Inside a drone's wing the outer spar ends beside the tube that joins the wing to the body, and this plate passes the spar's lift to that tube: about 300 N vertically in a 3 g gust. From the joiner tube's centre, where the 29.9 mm carbon-fibre tube passes square through the plate, the 20 mm carbon-fibre spar lies 102 mm aft and 5 mm up and crosses at 21° off square, while a 12 mm cable bush passes 62 mm aft and 7 mm up. The plate can lie flat against a 2 mm plywood rib that both tubes also pass through, the lower skin is 19 mm below the joiner's centre, and two per aircraft make 80 a year.

Plywood alone is weak round two large holes so close to the skin, so I put a metal plate beside the rib. It is 1.5 mm aluminium 6061-T6, cut by laser and bonded to the rib and both tubes. Bare aluminium corrodes where it touches carbon fibre in the damp, and the glue above and below the spar is only 0.05 mm thick. So I have the plate anodised after cutting and before it is bonded, with a film of 0.01 mm. That narrows each hole by no more than 0.01 mm, and both tubes still pass. The anodising is left unsealed, because glue holds poorly on a sealed film. The glue fills its pores at the joints, and a thin coat of the same glue closes them on the open face and edges.

The outline is two round ends joined by tangents. The joiner end has a radius of 18.5 mm, which just clears the lower skin and leaves a rim of 3.4 mm. The spar end has a radius of 15 mm. Its hole is stretched to 22.1 x 20.1 mm because the spar crosses at a slant.

The worst section is across the joiner hole. If the rib took none of the offset moment, the plate would see 300 N x 102 mm / 158 mm³ = 194 MPa, still below yield for this alloy. A 12.2 mm hole for the bush lies in the broad middle, where there is metal to spare.

The part in FreeCAD (millimetres):

```python
"""Spar link. Aluminium, anodised after cutting and left unsealed, then bonded on the plywood rib round both tubes: it hands the spar's load to the joiner.

In the finished plate x runs aft and y up. The origin is the aircraft's, so the joiner's centre is at (902, 265).
"""

import math
import FreeCAD as App
import Part
from FreeCAD import Vector

BOND = 0.1
PLY = 2
JOINER_Y = 902
JOINER_Z = 265
JOINER_D = 29.9
SPAR_ROOT = (590, 932, 266)
SPAR_TIP = (1388, 1235, 283)
SPAR_D = 20
RIBS = {  # x: lightening holes, from and to in y
    596: [(690, 775), (785, 872), (962, 1050), (1060, 1135)],
    782: [(795, 872), (1028, 1100), (1110, 1175)],
    920: [(862, 880), (945, 1034), (1080, 1150), (1160, 1222)],
    1020: [(930, 1000), (1010, 1072), (1118, 1222)],
    1136: [(998, 1086), (1162, 1245)],
    1258: [(1070, 1162), (1209, 1266)],
    1380: [(1150, 1208), (1254, 1288)]}
RIB_XS = list(RIBS)
JOINER_RIBS = RIB_XS[:2]
LINK_HOLE = (SPAR_D + 2.1, SPAR_D + 0.1)
LINK_T = 1.5
LINK_ENDS = (18.5, 15)
LEAD_AT = (964, 272)
LEAD_BUSH = (12, 7, 10)  # outside, length, bore: it keeps the outer motor's leads off the spar link


def two_rounds(a, ra, b, rb):
    """Two circles and their outer tangents."""
    along, lean = (b - a).normalize(), math.degrees(math.acos((ra - rb) / (b - a).Length))
    left = App.Rotation(Vector(0, 0, 1), lean).multVec(along)
    right = App.Rotation(Vector(0, 0, 1), -lean).multVec(along)
    return Part.Face(Part.Wire([
        Part.Arc(a + left * ra, a - along * ra, a + right * ra).toShape(),
        Part.LineSegment(a + right * ra, b + right * rb).toShape(),
        Part.Arc(b + right * rb, b + along * rb, b + left * rb).toShape(),
        Part.LineSegment(b + left * rb, a + left * ra).toShape()]))


def spar_at(x):
    return Vector(*SPAR_ROOT) + (Vector(*SPAR_TIP) - Vector(*SPAR_ROOT)) * ((x - SPAR_ROOT[0]) / (SPAR_TIP[0] - SPAR_ROOT[0]))


def plate(face, thickness=PLY):
    return face.translated(Vector(0, 0, -thickness / 2)).extrude(Vector(0, 0, thickness))


LINK_X = JOINER_RIBS[1] - PLY / 2 - BOND - LINK_T / 2

joiner = Vector(JOINER_Y, JOINER_Z, 0)
spar = Vector(spar_at(LINK_X).y, spar_at(LINK_X).z, 0)
outline = plate(two_rounds(joiner, LINK_ENDS[0], spar, LINK_ENDS[1]), LINK_T)

joiner_hole = Part.makeCylinder(JOINER_D / 2 + BOND, LINK_T, Vector(JOINER_Y, JOINER_Z, -LINK_T / 2))
half_slot = Vector((LINK_HOLE[0] - LINK_HOLE[1]) / 2, 0, 0)
spar_hole = plate(two_rounds(spar - half_slot, LINK_HOLE[1] / 2, spar + half_slot, LINK_HOLE[1] / 2), LINK_T)
lead_hole = Part.makeCylinder(LEAD_BUSH[0] / 2 + BOND, LINK_T, Vector(LEAD_AT[0], LEAD_AT[1], -LINK_T / 2))

result = outline.cut([joiner_hole, spar_hole, lead_hole])
Part.show(result)
```
